Dust from a robot vacuum rises through a vertical tube into the bag chamber of its dock, and here it must turn sideways into a disposable bag. Take the tube's axis and the chamber floor as datum. The tube is 30 mm outside and ends 7 mm above the floor. The bag has a card collar 2 mm thick and 54 mm wide, with a 26 mm port centred 41 mm up. The collar's foot is narrower: 44 mm wide up to 23 mm above the floor, and the full 54 mm from 35 mm up. The collar's front stands 19.7 mm from the axis, and a 4 mm foam ring seals it. The bag's neck, 34 mm across, leaves on the far side, and the owner lifts the bag straight up to change it. Screw bosses for 2.9 mm screws lie 2 mm towards the bag and 23 mm to either side. The chamber's side wall is 17.8 mm from the axis, away from the bag. The passage is under suction and sees grit. Build 60,000 a year.

One ABS moulding does two jobs: it turns the air and holds the bag's collar.

The column is 34.4 mm wide with 2 mm walls, so its 30.4 mm passage slips over the tube and still clears the chamber wall. It is 62 mm high and closed on top, and the 26 mm port opens in its flat side.

In front of the port is a slot for the collar, 4 mm deep at the floor and 5.3 mm at the top. Foam and collar together need 6 mm, so the collar doesn't drop in freely: its narrow foot goes in between the lips, over the foam, and a push then squeezes the foam more and more on the way down. At the port the foam is squeezed from 4 to about 2.7 mm. Lips 3 mm thick at the foot hold the edges of the collar's wide part, and the 48 mm gap between them lets the bag's neck slide up and out.

The shape suits a simple tool: the passage is cored from below, the slot from above, and a side pin forms the port. A 2 mm foot takes the two screws. It is bedded in sealant, so that no dusty air leaks under it into the chamber, past the bag.

The part in CadQuery (millimetres):

```python
"""Bag elbow. The tube's axis stands at x = -82, y = 13, the chamber floor lies at z = 159, and the bag is towards +x."""

import math
import cadquery as cq

SIDES = (1, -1)  # left, right
WALL = 2
DRAFT = 0.6
SLOPE = math.tan(math.radians(DRAFT))
CORNER_R = WALL / 2
ST29 = {"pilot": 2.3, "clear": 3.2, "boss": 6, "depth": 9}  # thread-forming screw ST2.9
LINER_WALL = 3
RISER = (-82, 13)
TUB_Z = (156, 324)
TUB_FLOOR = TUB_Z[0] + LINER_WALL
COLLAR_X = -64.6
COLLAR_SLOT = 4
BAG_PORT_Z = 200
BAG_PORT_D = 26
COLLAR_WIDE = 54
ELBOW_D = 34.4
ELBOW_TOP = BAG_PORT_Z + 21
ELBOW_SCREWS = [(RISER[0] + 2, RISER[1] + side * 23) for side in SIDES]

floor, top, (x, y) = TUB_FLOOR, ELBOW_TOP, RISER
height = top - floor
lean = SLOPE * height

flange = (
    cq.Workplane("XY", origin=(x + 2, y, floor))
    .slot2D(math.dist(*ELBOW_SCREWS) + 9, 9, 90)
    .extrude(WALL)
)

r = ELBOW_D / 2
column = (
    cq.Workplane("XY", origin=(0, 0, floor))
    .moveTo(x, y - r)
    .lineTo(COLLAR_X, y - r)
    .lineTo(COLLAR_X, y + r)
    .lineTo(x, y + r)
    .threePointArc((x - r, y), (x, y - r))
    .close()
    .extrude(height, taper=DRAFT)
)

back, front = COLLAR_X - 2.8, COLLAR_X + COLLAR_SLOT + 3
collar = (
    cq.Workplane("XY", origin=((back + front) / 2, y, floor))
    .rect(front - back, COLLAR_WIDE + 6)
    .extrude(height, taper=DRAFT)
)

# the upright corners between column and collar
elbow = (
    flange.union(column)
    .union(collar)
    .edges(cq.selectors.BoxSelector((back - 0.5, y - r - 1, floor + 10), (back + 1.5, y + r + 1, top - 10)))
    .fillet(CORNER_R)
)

# slot for the bag's collar, open towards the bag
slot = (
    cq.Workplane("XY", origin=(COLLAR_X + COLLAR_SLOT / 2, y, top))
    .placeSketch(
        cq.Sketch()
        .rect(COLLAR_SLOT + 2 * lean, COLLAR_WIDE + 0.4 + 2 * lean)
        .vertices()
        .fillet(1.1)
    )
    .extrude(-height, taper=DRAFT)
)
opening = (
    cq.Workplane("XY", origin=(COLLAR_X + (COLLAR_SLOT + 7.5) / 2, y, top))
    .rect(COLLAR_SLOT + 6.5, COLLAR_WIDE - 6)
    .extrude(-height, taper=DRAFT)
)

r = ELBOW_D / 2 - WALL
end = COLLAR_X - WALL
passage = (
    cq.Workplane("XY", origin=(0, 0, floor))
    .moveTo(x, y - r)
    .lineTo(end - WALL, y - r)
    .tangentArcPoint((end, y - r + WALL), relative=False)
    .lineTo(end, y + r - WALL)
    .tangentArcPoint((end - WALL, y + r), relative=False)
    .lineTo(x, y + r)
    .threePointArc((x - r, y), (x, y - r))
    .close()
    .extrude(height - WALL, taper=DRAFT)
    .faces(">Z")
    .edges()
    .fillet(CORNER_R)
)

port = (
    cq.Workplane("YZ", origin=(COLLAR_X - 6, y, BAG_PORT_Z))
    .circle(BAG_PORT_D / 2)
    .extrude(7)
)
screws = (
    cq.Workplane("XY", origin=(0, 0, floor))
    .pushPoints(ELBOW_SCREWS)
    .circle(ST29["clear"] / 2)
    .extrude(WALL)
)

result = elbow.cut(slot).cut(opening).cut(passage).cut(port).cut(screws)
```
